A floor robot's laser scanner spins above its top deck and needs a roof that takes the blow when the robot drives under furniture that is too low. Measured from the scanner's axis and the deck, the head has a radius of 29.5 mm and ends 15.5 up; it looks out through a 7 mm eye centred 10.5 up, and the view ahead matters most. A collar on the deck, 5 high, leaves a radius of 35.8 inside it. The deck has 2.4 mm holes at a radius of 33.2: one straight ahead, and two on each side at 115.5 and 124.5 degrees from ahead. A decorative metal disc, 70.7 across and 0.6 thick, is glued on top. Expect 27 N from ahead at the roof's edge. Make 100,000 a year.

The part has to be stiff against a push at its top, yet nearly invisible to the scanner. I mould roof and posts in one piece of PC-ABS, which is tougher than plain ABS.

The roof is 2 mm thick and clears the spinning head by 1.9. Its skirt ends 16.4 above the deck, 2.4 over the eye. A rim 0.3 high centres the metal disc, which stands just proud of it.

Ahead there is a single post, 4.2 mm at its foot, which hides only about 8 degrees. The strength sits behind: each rear post spans two holes and is 9.8 by 4.6 at its root. Its long side lies 30 degrees off the push, so it bends mostly the stiff way.

All posts taper 0.6 degrees toward the deck, so they leave the mould. Screws for plastic come up through the deck into cored holes 14.4 deep.

CAD program (CadQuery, mm):

```python
"""Turret guard, about the scanner's axis. Ahead is -y; z = 0 is the floor under the robot, so the deck lies at z = 78."""

from math import atan2, cos, degrees, hypot, radians, sin, tan
import cadquery as cq

WALL, STEEP = 2, 0.6  # STEEP: the draft of tall ribs, posts and deep cores
SMALL_PILOT = 1.75
TOP = 80
DECK = TOP - 2  # the deck's upper face, on which the posts stand
CAP_R = 36
CAP_T = 0.6
CAP_TOP = 98
GUARD_POST_R, GUARD_POST_ANGLES = 33.2, (270, 25.5, 34.5, 145.5, 154.5)  # the screws of its three posts


def polar(r, angle):
    return r * cos(radians(angle)), r * sin(radians(angle))


GUARD_POSTS = [polar(GUARD_POST_R, a) for a in GUARD_POST_ANGLES]

top = CAP_TOP - CAP_T
root = top - WALL
height = root - DECK

guard = (
    cq.Workplane("XZ")
    .polyline([(0, top - WALL), (CAP_R - 1.6, top - WALL), (CAP_R - 1.5, top - 3), (CAP_R, top - 3), (CAP_R - 0.06, top + 0.3), (CAP_R - 0.5, top + 0.3), (CAP_R - 0.5, top), (0, top)])
    .close()
    .revolve(360, (0, 0), (0, 1))
)

# Round post, 4.2 across at the tip
guard = guard.union(
    cq.Workplane("XY", origin=(0, 0, root))
    .pushPoints(GUARD_POSTS[:1])
    .circle(4.2 / 2 + height * tan(radians(STEEP)))
    .extrude(-height, taper=STEEP)
)

# broad, on two screws each, for a knock from ahead
for (ax, ay), (bx, by) in (GUARD_POSTS[1:3], GUARD_POSTS[3:]):
    guard = guard.union(
        cq.Workplane("XY", origin=((ax + bx) / 2, (ay + by) / 2, root))
        .slot2D(hypot(bx - ax, by - ay) + 2 * 2.3, 2 * 2.3, degrees(atan2(by - ay, bx - ax)))
        .extrude(-height, taper=STEEP)
    )

# Deep cored holes, drafted; SMALL_PILOT across at a depth of 4
guard = guard.cut(
    cq.Workplane("XY", origin=(0, 0, DECK))
    .pushPoints(GUARD_POSTS)
    .circle(SMALL_PILOT / 2 + 4 * tan(radians(STEEP)))
    .extrude(height - 3, taper=STEEP)
)

result = guard
```
